- Carries a guide roller that runs along an upright plate and keeps a welding carriage on its seam.
- Datum: the carriage's middle plane, with the arm drawn in.
- It slides through a slot 10.2 mm square, from 29 to 75 mm, and must travel 75 mm outward.
- A hand screw with a 5 mm tip presses on its outer side at 46 mm. The same screw must stop the arm at both ends of travel.
- The roller's bracket and an insulating pad go on the outer end, at 77.5 mm. The pad's lips straddle the arm, 10.2 mm apart. One M5 screw holds them and reaches 7 mm into the arm.
- Worst load: 216 N across the arm, 25.5 mm beyond its end.
- Dust and spatter. 1,000 a year.

The slot and the pad's lips both want a 10 mm square, so I start from square bar and mill only what the screws need.

A groove in the outer side, 5.5 mm wide and 2 mm deep, gives the hand screw a floor to press on, so its marks never reach the sliding face. It is 80 mm long; less the 5 mm tip, that leaves 75 mm of travel, and its ends are the stops.

Fully out, the groove lies at the slot's mouth, which is the weakest place. There 216 N at 103 mm make 22 N·m. On the grooved section that is about 193 MPa, below the 275 MPa yield of 6061-T6, so steel isn't needed.

The arm is 149.5 mm long, so at full reach its inner end still stands 26 mm past the slot's inner end. The outer end has an M5 thread 9 mm deep.

The part in build123d (millimetres):

```python
"""Guide arm."""

from functools import cache
from math import radians, sin, tan
from build123d import *

PITCH = {2.5: 0.45, 3: 0.5, 4: 0.7, 5: 0.8, 6: 1, 8: 1.25, 10: 1.5}
CORE = {2.5: 2.05, 3: 2.5, 4: 3.3, 5: 4.2, 6: 5, 8: 6.8, 10: 8.5}
ARM = 10
ARM_Y = (-72, 77.5)
ARM_TRAVEL = 75
WING_Y, WING_D, GROOVE_W, GROOVE_DEPTH = 46, 5, 5.5, 2
Y = Vector(0, 1, 0)
ON_FLOOR = (Align.CENTER, Align.CENTER, Align.MIN)
CUT = Mode.SUBTRACT


def outline(*corners):
    """A polygon through (x, y) or (x, y, corner radius)."""
    p, turns = [Vector(*c[:2]) for c in corners], []
    for k, corner in enumerate(corners):
        u, v = (p[k - 1] - p[k]).normalized(), (p[(k + 1) % len(p)] - p[k]).normalized()
        r, half = corner[2] if len(corner) > 2 else 0, radians(u.get_angle(v)) / 2
        turns.append([p[k] + u * r / tan(half), p[k] + (u + v).normalized() * r * (1 / sin(half) - 1), p[k] + v * r / tan(half)] if r else [p[k]])
    with BuildSketch(mode=Mode.PRIVATE) as shape:
        with BuildLine():
            for turn, after in zip(turns, turns[1:] + turns[:1]):
                if len(turn) > 1:
                    ThreePointArc(*turn)
                if (after[0] - turn[-1]).length > 1e-6:
                    Line(turn[-1], after[0])
        make_face()
    return shape.sketch


def oblong(x0, x1, y0, y1, r=0):
    return outline((x0, y0, r), (x1, y0, r), (x1, y1, r), (x0, y1, r))


def prism(sketch, start, end, plane=Plane.XY, mode=Mode.ADD):
    extrude(plane.offset(start) * sketch, end - start, dir=plane.z_dir, mode=mode)


def holes(points, way, d, depth, mouth=0):
    """Holes from each point along way; mouth is the diameter of a 90 degree chamfer or countersink."""
    with Locations(*[Plane(origin=p, z_dir=way) for p in points]):
        Cylinder(d / 2, depth, align=ON_FLOOR, mode=CUT)
        if mouth:
            Cone(mouth / 2, d / 2, (mouth - d) / 2, align=ON_FLOOR, mode=CUT)


def tapped(points, way, d, depth):
    """Blind threads, drilled three pitches deeper."""
    holes(points, way, d, depth)
    holes(points, way, CORE[d], depth + 3 * PITCH[d])


@cache
def make_guide_arm():
    """About its own axis. The wing screw presses on the groove's floor, and stops the arm at its ends."""
    half, w = ARM / 2, GROOVE_W / 2
    with BuildPart() as arm:
        prism(oblong(-half, half, *ARM_Y), -half, half)
        prism(oblong(WING_Y - ARM_TRAVEL - WING_D / 2, WING_Y + WING_D / 2, -w, w, w), half - GROOVE_DEPTH, half, Plane.YZ, CUT)
        tapped([(0, ARM_Y[1], 0)], -Y, 5, 9)
    return arm.part


result = make_guide_arm()
```
